- 600 a year, two to each walking trainer.
- The pad cushions a standing user's forearm, at either side of the body.
- It sits on a flat steel bar, 40 mm wide, 150 mm long and 3 mm thick, whose edges must not be felt.
- The user may lean on it with 250 N.
- Bare skin, sweat and daily wiping with disinfectant; indoors.
- The same pad must serve left and right.

Skin and disinfectant rule out open foam, and a sewn cover would add seams that hold dirt. I mould the pad in self-skinning foam, which comes out with a closed surface. Its flat back forms on the lid of the mould and is glued to the bar.

At 57 × 215 mm the pad overhangs the bar by 8.5 mm at each side and 32.5 mm at each end, so the arm meets foam before steel. It is 22 mm thick. Over the bar alone, 250 N is 250 / (40 × 150) = 0.04 MPa; how far the foam sinks is to be tested.

The flanks have 3° of draft to leave the mould. The upper edge is rounded by 8 mm and the corners by 14 mm, so nothing digs into the forearm. The outline is symmetrical, so one mould makes both sides.

CAD program (CadQuery, mm):

```python
"""Armrest pad."""

import cadquery as cq

ARM_PAD = (57, 215, 22)
DRAFT = 3

outline = cq.Sketch().rect(*ARM_PAD[:2]).vertices().fillet(14)

result = (
    cq.Workplane("XY")
    .placeSketch(outline)
    .extrude(ARM_PAD[2], taper=DRAFT)
    .faces(">Z")
    .edges()
    .fillet(8)
)
```
